Air from a blower has to pass a 600 W spiral element on its way to a duct, and this piece forms the channel around the element, under a separate flat lid. From the centre of its underside, air enters at y = -51 through an outlet 120 wide from z = 4 to 58 mm and leaves at y = 51; the coil is centred at x = -9, y = 0, is 82 across and fills z = 6.5 to 53.5. The element's ends pass out towards -x at y = -19, z = 9.5 and y = 38, z = 50.5, with M4 threads at y = -5 and 24 on the same levels; a thermal cut-out on that side, at y = 26, z = 26, has 2.9 mm screws 24 mm apart; 4.2 mm screws from below meet the floor at x = ±48, y = 20. The element reaches 500 °C; 2,000 a year.

Beside a 500 °C element only metal will do. I fold a channel from 0.91 mm 304 stainless, open at both ends for the air and open above, so that the element can be lowered in before the lid goes on.

It is 124 wide, 102 long and 60 mm high. This takes in the whole blower outlet and leaves about 11 mm between the coil and the nearest wall, and about 6 mm under and over it. The two top edges turn outward as 14 mm flanges for the lid, each with one screw at x = ±69.

Everything electrical is on one wall, so the wiring stays on one side: two 8 mm holes for the 6 mm element ends, two 4.5 mm holes for its screws, and the cut-out's two 2.3 mm pilots. The cut-out lies in the downstream half, where the wall feels heated air.

Floor and flanges have 3.2 mm pilots for tapping screws, so these joints need no nuts.

The model, in CadQuery:

```python
"""Heater box."""

import cadquery as cq

T, BEND_R = 0.91, 1  # folded sheet
CLEAR = 4.5
PILOT, SMALL_PILOT = 3.2, 2.3  # for tapping screws 4.2 and 2.9
FLANGE = 14
BOX_W = 124
BOX_L = 102
BOX_H = 60
BOX_SCREW = (48, 20)
COIL_R = (19, 38)
COIL_H = 41
SHEATH_D = 6
COIL_SCREW = 14
LIMIT_AT, LIMIT_PITCH = (26, 26), 24  # beside the coil's downstream half, in the heated air
SIDES = (-1, 1)

BOX_SCREWS = [(s * BOX_SCREW[0], BOX_SCREW[1]) for s in SIDES]
LID_SCREWS = [(s * (BOX_W + FLANGE) / 2, 0) for s in SIDES]
COIL_ENDS = [(-COIL_R[0], (BOX_H - COIL_H) / 2), (COIL_R[1], (BOX_H + COIL_H) / 2)]
ELEMENT_SCREWS = [(y - s * COIL_SCREW, z) for s, (y, z) in zip(SIDES, COIL_ENDS)]
LIMIT_SCREWS = [(LIMIT_AT[0] + s * LIMIT_PITCH / 2, LIMIT_AT[1]) for s in SIDES]

x = BOX_W / 2
outside = [(-x - FLANGE, BOX_H - T), (-x, BOX_H - T), (-x, 0), (x, 0), (x, BOX_H - T), (x + FLANGE, BOX_H - T)]
inside = [(-x - FLANGE, BOX_H), (-x + T, BOX_H), (-x + T, T), (x - T, T), (x - T, BOX_H), (x + FLANGE, BOX_H)]
box = cq.Workplane("XZ").polyline(outside + inside[::-1]).close().extrude(BOX_L / 2, both=True)

# each bend has the small radius on its hollow side
for s in SIDES:
    for px, pz, r in (
        (x - T, T, BEND_R),
        (x, 0, BEND_R + T),
        (x, BOX_H - T, BEND_R),
        (x - T, BOX_H, BEND_R + T),
    ):
        box = box.edges(cq.selectors.NearestToPointSelector((s * px, 0, pz))).fillet(r)

wall = cq.Workplane("YZ", origin=(-x, 0, 0))
box = (
    box.copyWorkplane(wall)
    .pushPoints(COIL_ENDS)
    .circle((SHEATH_D + 2) / 2)
    .cutBlind(2 * T)
    .copyWorkplane(wall)
    .pushPoints(ELEMENT_SCREWS)
    .circle(CLEAR / 2)
    .cutBlind(2 * T)
    .copyWorkplane(wall)
    .pushPoints(LIMIT_SCREWS)
    .circle(SMALL_PILOT / 2)
    .cutBlind(2 * T)
    .copyWorkplane(cq.Workplane("XY"))
    .pushPoints(BOX_SCREWS + LID_SCREWS)
    .circle(PILOT / 2)
    .cutThruAll()
)

result = box
```
